When an X-ray table is turned upright, the patient stands on an aluminium board at its foot end, often barefoot or in socks. The board needs a surface that does not let them slip. From the middle of its lower edge, the board is 732 mm wide up to 45 mm and 780 mm wide from there to 129 mm, then narrows in straight lines to 512 mm at its far edge, 379 mm away; these corners have 70 mm radii. Two brackets stand up from its face at the lower corners, outside ±366 mm up to 45 mm from the lower edge, and outside ±375 mm up to 135 mm. Hands hold the board's rim when it is taken off. It carries 200 kg and is disinfected after every patient. 200 a year are needed.

Grip and easy wiping call for one plain sheet without joints. I use 3 mm rubber, glued on over its whole area, so that no edge lifts and no liquid creeps under it. Laser cutting needs no die, which suits 200 a year and an outline with many curves.

From 45 mm up, the outline follows the board at 27 mm from its rim; below that, the tread's sides run straight on. That leaves the rim free for the hands and keeps the rubber's edge away from knocks. It also makes the tread 726 mm wide, 3 mm short of the brackets on each side, so it can be laid in without trimming. The lower edge stays 10 mm inside the board's.

The upper corners take 43 mm radii, parallel to the board's 70 mm. The far edge has a round notch of 29 mm radius in its middle, and the two lower corners have radii of 12 and 90 mm.

The model, in FreeCAD:

```python
"""Tread. The board's lower edge lies at z = 43, its middle at y = 0; the glued face lies on x = 0, and feet stand on x = -3."""

import math

import FreeCAD as App
import Part
from FreeCAD import Vector

LEFT = Vector(-1, 0, 0)
FOOT_OUTLINE, FOOT_R, FOOT_SILL = [(390, 172), (256, 422)], 70, 43  # knee and top corner
TREAD_INSET, TREAD_T, TREAD_NOTCH = 27, 3, 29


def outline(points):
    """A polygon with rounded corners, on x = 0; a third number is a corner's own radius."""
    corners = [Vector(0, p[0], p[1]) for p in points]
    arcs = []
    for i, corner in enumerate(corners):
        r = points[i][2]
        u = (corners[i - 1] - corner).normalize()
        v = (corners[(i + 1) % len(corners)] - corner).normalize()
        half = u.getAngle(v) / 2
        reach = r / math.tan(half)
        middle = corner + (u + v).normalize() * (r / math.sin(half) - r)
        arcs.append((corner + u * reach, middle, corner + v * reach))
    edges = []
    for arc, following in zip(arcs, arcs[1:] + arcs[:1]):
        edges.append(Part.Arc(*arc).toShape())
        edges.append(Part.LineSegment(arc[2], following[0]).toShape())
    return Part.Face(Part.Wire(edges))


def inset(points, distance):
    """An open polyline moved to its left, with mitred corners."""
    points = [Vector(p[0], p[1], 0) for p in points]
    ways = [(b - a).normalize() for a, b in zip(points, points[1:])]
    normals = [Vector(-w.y, w.x, 0) for w in [ways[0], *ways, ways[-1]]]
    moved = [p + (m + n) * (distance / (1 + m.dot(n))) for p, m, n in zip(points, normals, normals[1:])]
    return [(p.x, p.y) for p in moved]


def foot_line(grow):
    """The board's far edge and its sides from z = 88 up, moved outward by grow; both ends run straight on down to z = 0, past the board's lower edge."""
    (knee_y, knee_z), (top_y, top_z) = FOOT_OUTLINE
    line = [(knee_y, 0), (knee_y, knee_z), (top_y, top_z), (-top_y, top_z), (-knee_y, knee_z), (-knee_y, 0)]
    return [(*p, r and r + grow) for p, r in zip(inset(line, -grow), (0, FOOT_R, FOOT_R, FOOT_R, FOOT_R, 0))]


line, top = foot_line(-TREAD_INSET), FOOT_OUTLINE[1][1] - TREAD_INSET
profile = outline([(line[0][0], FOOT_SILL + 10, 12), *line[1:5], (line[5][0], FOOT_SILL + 10, 90)])
tread = profile.extrude(LEFT * TREAD_T)
tread = tread.cut(Part.makeCylinder(TREAD_NOTCH, TREAD_T, Vector(0, 0, top - 4), LEFT))

result = tread
Part.show(result)
```
